- The handle of a cabinet door under an aquarium, gripped with thumb and two fingers, often wet.
- It sits on the flat front of a 16 mm door, over a 4.5 mm through hole. An M4 x 25 pan-head screw comes from behind, so 9 mm of it stands out of the front.
- Pull: 50 N in any direction, including sideways at the tip.
- It may stand out 25 mm at most.
- No opening or fastening may show from the front.
- 20,000 a year.

Fifty newtons is little for metal. The worst case is sideways at the tip: 50 x 18 / 10 = 90 N in the screw, or about 10 MPa in an M4. Grip and feel therefore set the size: 20 mm across, 18 mm high, with a 1 mm radius round the face.

I die-cast it in zinc, then tap, tumble and nickel-plate it. At this volume a die makes sense, and zinc gives a small knob some weight. A solid casting would be thick and porous in the middle, so the back is hollow, with a wall of about 2 mm and a 3 mm face. The draft is 1 degree outside and 1.5 inside.

A central boss carries the thread and reaches the door together with the rim, so tightening the screw does not bend the face. The hole is drilled 14 mm deep and threaded for 11 mm. The screw's 9 mm therefore never bottoms, and 4 mm of metal stays in front of it.

CAD program (FreeCAD, mm):

```python
"""Knob."""

import math

import FreeCAD as App
import Part
from FreeCAD import Vector

KNOB_D, KNOB_L = 20, 18
KNOB_THREAD, KNOB_TAPPED, KNOB_CORE, KNOB_DRILLED = 4, 11, 3.3, 14  # M4
DRAFT = 1
ROOT = 1


def make_tapered(d, length, taper, base=Vector(0, 0, 0), direction=Vector(0, 0, 1)):
    end_radius = d / 2 - length * math.tan(math.radians(taper))
    return Part.makeCone(d / 2, end_radius, length, base, direction)


def edges_at(shape, z):
    return [
        e for e in shape.Edges if e.BoundBox.ZMin > z - 0.1 and e.BoundBox.ZMax < z + 0.1
    ]


def make_knob_casting():
    boss_d, face = 8.5, 3  # hollow back with a boss
    floor = KNOB_L - face
    knob = make_tapered(KNOB_D, KNOB_L, DRAFT)
    knob = knob.makeFillet(1, edges_at(knob, KNOB_L))
    hollow = make_tapered(KNOB_D - 4, floor, 1.5)
    boss = make_tapered(boss_d, floor, 1.5, Vector(0, 0, floor), Vector(0, 0, -1))
    casting = knob.cut(hollow).fuse(boss).removeSplitter()
    return casting.makeFillet(ROOT, edges_at(casting, floor))


drilled = Part.makeCylinder(KNOB_CORE / 2, KNOB_DRILLED)
tapped = Part.makeCylinder(KNOB_THREAD / 2, KNOB_TAPPED)

result = make_knob_casting().cut(drilled).cut(tapped)
Part.show(result)
```
